The last length of a roof-hung track for a 5.5 kg inspection carriage in a wet greenhouse. 60 a year. Positions count from the spliced end.

- Length 880 mm. Wheels run on top, side rollers stand 36 mm apart, and keepers run 10.5 mm below the top.
- A sprung roller on the carriage presses 58 N up on the underside, 8 to 16 mm from the middle. The wheels push down by as much more, so the hangers carry none of it.
- Cable trolleys ride the upper edges, which need a 2 mm radius.
- A joining bar, 31.4 × 6 mm, slides 60 mm into the end. Its M4 screws enter from below at 15 and 45 mm.
- An end stop is held on top by M6 bolts at 590 and 608 mm. Each bolt runs in a sleeve, 9.5 mm across and 8.5 mm long, put in from below.
- A steel hanger, 50 mm wide, is welded on top at 830 mm. The next hanger is 930 mm back.
- Loads: 54 N down, and 11 N·m of twist when the carriage is knocked.

The joining bar calls for a hollow section, and the rollers fix its outside at 35 × 10 mm with 0.5 mm of play. I use S235 tube with a 1.5 mm wall. It leaves 32 × 7 mm inside for the bar.

At mid-span the carriage gives at most 54 × 930/4 = 12,600 N·mm. Over a section modulus of 387 mm³ that is 32 MPa. The twist adds 11,000/(2 × 285 × 1.5) = 13 MPa of shear. Both are low for this steel.

The tube is sawn to length and drilled. The stop's bolts get 6.6 mm holes in the top wall and 10 mm holes below, so a sleeve enters from underneath and bears against the top wall. Tightening then cannot flatten the tube. The joiner's 4.5 mm holes go through the lower wall only, which leaves the wheels' surface whole. Below, the screws' button heads reach 3.8 mm from the middle, and the sprung roller passes beside them from 8 mm out. Galvanising follows welding to the hanger and coats the inside through the open ends.

CAD program (CadQuery, mm):

```python
"""End rail. Its spliced end lies at x = -50, so x is 50 less than the brief's positions. The junction box and the parked trolleys are at the line's other end, and leave no holes here."""

import cadquery as cq

CLEAR = {2.2: 2.5, 3: 3.4, 4: 4.5, 6: 6.6, 8: 9}
RAIL_W = 35
RAIL_H = 10
RAIL_WALL = 1.5
RAIL_R = 2
RAIL_JOINT, RAIL_TO = -50, 830
JOINER_SCREWS = (15, 45)
STOP_X = 520
STOP_BOLTS = (20, 38)
CRUSH_HOLE = 10


def holes(z, d, places, depth):
    """Round holes that reach depth to each side of the plane."""
    return (
        cq.Workplane("XY", origin=(0, 0, z))
        .pushPoints([(x, 0) for x in places])
        .circle(d / 2)
        .extrude(depth, both=True)
    )


def rounded_bar(width, height, radius):
    """Its top lies at z = 0, less half of what height lacks of the rail's."""
    return (
        cq.Workplane("YZ", origin=(RAIL_JOINT, 0, -RAIL_H / 2))
        .rect(width, height)
        .extrude(RAIL_TO - RAIL_JOINT)
        .edges("|X")
        .fillet(radius)
    )


RAIL_BOLTS = [STOP_X + d for d in STOP_BOLTS]
JOINER_HOLES = [RAIL_JOINT + x for x in JOINER_SCREWS]

rail = rounded_bar(RAIL_W, RAIL_H, RAIL_R).cut(
    rounded_bar(RAIL_W - 2 * RAIL_WALL, RAIL_H - 2 * RAIL_WALL, RAIL_R - RAIL_WALL)
)
for z, d, places in (
    (0, CLEAR[6], RAIL_BOLTS),
    (-RAIL_H, CRUSH_HOLE, RAIL_BOLTS),
    (-RAIL_H, CLEAR[4], JOINER_HOLES),
):
    rail = rail.cut(holes(z, d, places, RAIL_WALL))

result = rail
```
